- Closes a mower's rotor belts in from below, between the deck's wall and a removable guard.
- Datum: x rearward, y to the right, z up; pairs are (x,z) with the deck level.
- Deck wall: outer face at y 254. Guard: inner face at y 300; it drops in from above.
- Front end: meets a belt pan that ends at x 214, with its floor's underside at z 122. Rear end: x 516, above z 300.
- Belt roller inside: 97 across the belts, adjustable from (270,279) to (326,231). The belts run on to a 125 pulley at (435,448).
- The deck rocks about (412,158), 7° down and 8.5° up at the front. A fixed 36 boss surrounds that axis, and a fixed gearbox behind it has its upper front corner rounded at 14 about (450,268).
- Carries no working load; grass, stones and water strike it.
- 300 a year.

Two things squeeze this strip: the belt roller above it and the gearbox below. A straight floor can't pass between them, so the band runs gently up from the pan, climbs steeply in front of the pivot, and levels out above the gearbox.

That takes two bends, of 48 and 63 degrees, in a strip of 2 mm S235. It is laser-cut, folded with a 2 mm inside radius and welded on edge to the wall.

The steep run sits where both neighbours allow it. With the roller at its lowest, the belts clear the band's upper bend by about 3 mm. With the deck at its highest, the gearbox's corner comes within about 3 mm.

The width is 45.5, which leaves 0.5 to the guard, so the guard drops in without scraping. The front end is square to the slope, so its lower edge is at x 215 and its upper edge at 214.5. That leaves 0.5 mm to the pan, and the pan can come off while the band stays.

The model, in build123d:

```python
"""Belt band."""

import math
from build123d import *

THIN = 2
PLATE = 4
CHEEK_Y = 250  # inner face
ENGINE_PLATE_Z = 318
EAR = [(200, 416), (425, 520), (516, 520), (516, ENGINE_PLATE_Z - PLATE - 8)]  # the raised part of the deck's wall; the band ends at its rear edge
BELT_BAND = [(215, 122), (356, 160), (432, 308), (EAR[-1][0], 308)]
GUARD_Y = 300
CHEEK_OUT = CHEEK_Y + PLATE


def polar(centre, r, degrees):
    return (centre[0] + r * math.cos(math.radians(degrees)), centre[1] + r * math.sin(math.radians(degrees)))


def bearing_of(a, b):
    """The direction from a to b in side view, in degrees."""
    return math.degrees(math.atan2(b[1] - a[1], b[0] - a[0]))


def side_view(y):
    """A plane with the machine's x and z; what is extruded from it grows toward -y."""
    return Plane.XZ.offset(-y)


def outline(points, plane=Plane.XY):
    """A polygon; a third number rounds that corner."""
    with BuildSketch(plane) as sketch:
        Polygon(*[p[:2] for p in points], align=None)
        for p in points:
            if len(p) > 2:
                fillet(sketch.vertices().sort_by_distance((p[0], p[1], 0))[0], p[2])
    return sketch.sketch


def folded(points, t, plane, r=None):
    """The section of a bent sheet: the points are one face's sharp corners, and the metal lies to their left."""
    r, near, far = r or t, [], []
    ways = [bearing_of(a, b) for a, b in zip(points, points[1:])]
    for k, p in enumerate(points):
        before, after = ways[max(k - 1, 0)], ways[min(k, len(ways) - 1)]
        turn = (after - before + 180) % 360 - 180
        q = polar(p, t / math.cos(math.radians(turn / 2)), before + turn / 2 + 90)
        near.append((*p, r + t * (turn > 0)) if turn else p)
        far.append((*q, r + t * (turn < 0)) if turn else q)
    return outline(near + far[::-1], plane)


with BuildPart() as band:
    extrude(folded(BELT_BAND, THIN, side_view(GUARD_Y - 0.5)), GUARD_Y - 0.5 - CHEEK_OUT)

result = band.part
```
